- Holds the two folded arms on one side of a spraying drone during carrying and transport.
- Datum: middle of the frame beam's outer face; x along the beam, y outward, z up.
- The beam is 60 mm tall, with M4 threads at x = ±20, z = 0.
- Upper arm: axis at y = 53, z = 75, slanting 3° to the beam in plan. Lower arm: y = 65.7, z = 11, parallel to the beam.
- Each arm wears a rubber sleeve there, 51.4 mm across and 36 mm long, centred near x = 0.
- Arms go in and out sideways by hand, with a pull of at most 100 N, and stay in when the aircraft is tilted by 20°.
- Outdoors, wet, with crop chemicals.
- 2,400 a year.

The arms must snap in and out for years, so the jaws have to flex without cracking. I mould them in polyether TPU of Shore 74 D, since polyester TPU breaks down in the wet; a softer grade would let go too early.

One piece carries both pairs of jaws, which fixes the spacing of the arms. Each seat is 53 mm across, 0.8 mm clear of the sleeve all round. Over half the 28 mm width, the upper arm's slant uses 14 × tan 3° = 0.73 mm of that. The jaws are 5 mm thick with a 45 mm mouth, which the mould's draft narrows to 44.5 mm at mid-width, so the sleeve has to spread them by 6.9 mm. Flared lips lead it in. I estimate release at 60 to 75 N, still to be tested.

The back is a 4 mm web between flanges of about 5 mm, open to both sides, so the mould needs no slides. The two screw holes are drilled afterwards.

The part in CadQuery (millimetres):

```python
"""Arm holder."""

import math
import cadquery as cq

PX = (1, 0, 0)
BOTH = (1, -1)
DRAFT = 1
HINGE_X, HINGE_Y = 264, 201  # middle of the faces on which an open arm stops
FRONT_ARM_Z, REAR_ARM_Z = 541, 477  # the front arms fold back over the rear ones
ARM_ANGLE = 50
FRONT_FOLD, REAR_FOLD = 133, 130
TUBE_D = 50
SIDE_W = 26
SIDE_Y = 165
SIDE_Z = 466
BLOCK_X = 260
BLOCK_Y = 160
SIDE_OUT = SIDE_Y + SIDE_W / 2
HOLDER_W, HOLDER_T, HOLDER_Z0, HOLDER_WEB, HOLDER_SCREW_X = 28, 5, 420, 4, 20
JAW_T, JAW_MOUTH, JAW_REACH = 5, 45, 21  # with the draft, the mouth is 6.9 narrower at mid-width than the sleeve that snaps through it
GUARD_T = 0.7
PIN_OFFSET = 26


def peg(start, direction, r, length, draft):
    end_r = r - length * math.tan(math.radians(draft))
    return cq.Solid.makeCone(r, end_r, length, cq.Vector(*start), cq.Vector(*direction))


def anticlockwise(points):
    return points if sum(a[0] * b[1] - a[1] * b[0] for a, b in zip(points, points[1:] + points[:1])) > 0 else points[::-1]


def inset(points, distance):
    """The corners of an anticlockwise polygon with every side moved inward."""
    corners = [cq.Vector(*p) for p in points]
    moved = []
    for a, b, c in zip(corners[-1:] + corners[:-1], corners, corners[1:] + corners[:1]):
        u, v = (b - a).normalized(), (c - b).normalized()
        p = b + (v - u) * (distance / u.cross(v).z)
        moved.append((p.x, p.y))
    return moved


def drafted(points, height, draft=DRAFT, start=0):
    """A polygon in y and z that narrows as it runs along x from the start."""
    points = anticlockwise(list(points))
    less = abs(height) * math.tan(math.radians(draft))
    return (
        cq.Workplane("YZ", origin=(start, 0, 0))
        .polyline(points).close()
        .workplane(offset=height)
        .polyline(inset(points, less)).close()
        .loft(ruled=True)
    )


def by_hinge(along, aside):
    """A point of a corner block's plan, given along the open arm and toward its latch."""
    c, s = math.cos(math.radians(ARM_ANGLE)), math.sin(math.radians(ARM_ANGLE))
    return HINGE_X - BLOCK_X + along * c + aside * s, HINGE_Y - BLOCK_Y + along * s - aside * c


def folded_y(fold):
    """How far outside the side beam a folded arm's axis passes the middle of the frame."""
    past = math.radians(ARM_ANGLE + fold - 180)
    x, y = by_hinge(0, -PIN_OFFSET)
    return BLOCK_Y + y + PIN_OFFSET / math.cos(past) - (BLOCK_X + x) * math.tan(past) - SIDE_OUT


FOLDED = {"front": (folded_y(FRONT_FOLD), FRONT_ARM_Z - SIDE_Z), "rear": (folded_y(REAR_FOLD), REAR_ARM_Z - SIDE_Z)}
HOLDER_HOLES = [(k * HOLDER_SCREW_X, 0) for k in BOTH]


def holder_moulding():
    """One cradle with a pair of jaws for each folded arm, on a ribbed back. Origin: middle of the side beam's outer face."""
    (y1, z1), (y0, z0), half = *FOLDED.values(), HOLDER_W / 2
    seat, lip, t, foot = TUBE_D / 2 + GUARD_T + 0.8, JAW_MOUTH / 2, HOLDER_T, HOLDER_Z0 - SIDE_Z
    r, throat = seat + JAW_T, math.sqrt(seat**2 - lip**2)
    back = [(0, foot), (t + 3, foot), (y0 - 14, z0 - r + 5), (y0 - 16, z0 + r - 6), (y1 - 12, z1 - r + 4), (y1 - 10, z1 + r - 3), (8, z1 + r - 3), (0, z1 + r - 9)]
    pockets = [[(t, foot + t + 1), (y0 - 16, z0 - r + 10), (y0 - 16, z0 - t / 2), (t, z0 - t / 2)],
               [(t, z0 + t / 2), (y0 - 22, z0 + t / 2), (y0 - 22, z0 + r - 8), (y1 - 17, z1 - r + 2), (y1 - 17, z1 - t / 2), (t, z1 - t / 2)],
               [(t, z1 + t / 2), (y1 - 12, z1 + t / 2), (y1 - 12, z1 + r - 8), (10, z1 + r - 8), (t, z1 + r - 12)]]
    holder = drafted(back, half, 0.6)
    for pocket in pockets:
        holder = holder.cut(drafted(pocket, HOLDER_WEB / 2 - half, start=half))
    for y, z in FOLDED.values():
        holder = holder.union(peg((0, y, z), PX, r, half, DRAFT))
        for k in BOTH:  # flared lips lead the arm in
            flare = [(y + throat, z), (y + JAW_REACH, z), (y + JAW_REACH, z + k * (lip + 7)), (y + throat, z + k * (lip + 4))]
            holder = holder.union(drafted(flare, half))
        holder = holder.cut(peg((0, y, z), PX, seat, half, -DRAFT))
        mouth = [(y, lip), (y + throat + 2, lip), (y + JAW_REACH + 1, lip + 4), (y + r + 1, lip + 4)]
        holder = holder.cut(drafted([(u, z + k * v) for k in BOTH for u, v in mouth[::k]], -half, start=half))
    ear = [(0, -8), (t - 1, -8), (t - 1, 8), (0, 8)]
    holder = holder.union(drafted(ear, HOLDER_SCREW_X + 7, 0.6))
    return holder.union(holder.mirror("YZ"))


screw_holes = (
    cq.Workplane("XZ", origin=(0, HOLDER_T - 1, 0))
    .pushPoints(HOLDER_HOLES)
    .circle(4.5 / 2)
    .extrude(HOLDER_T)
)

result = holder_moulding().cut(screw_holes)
```
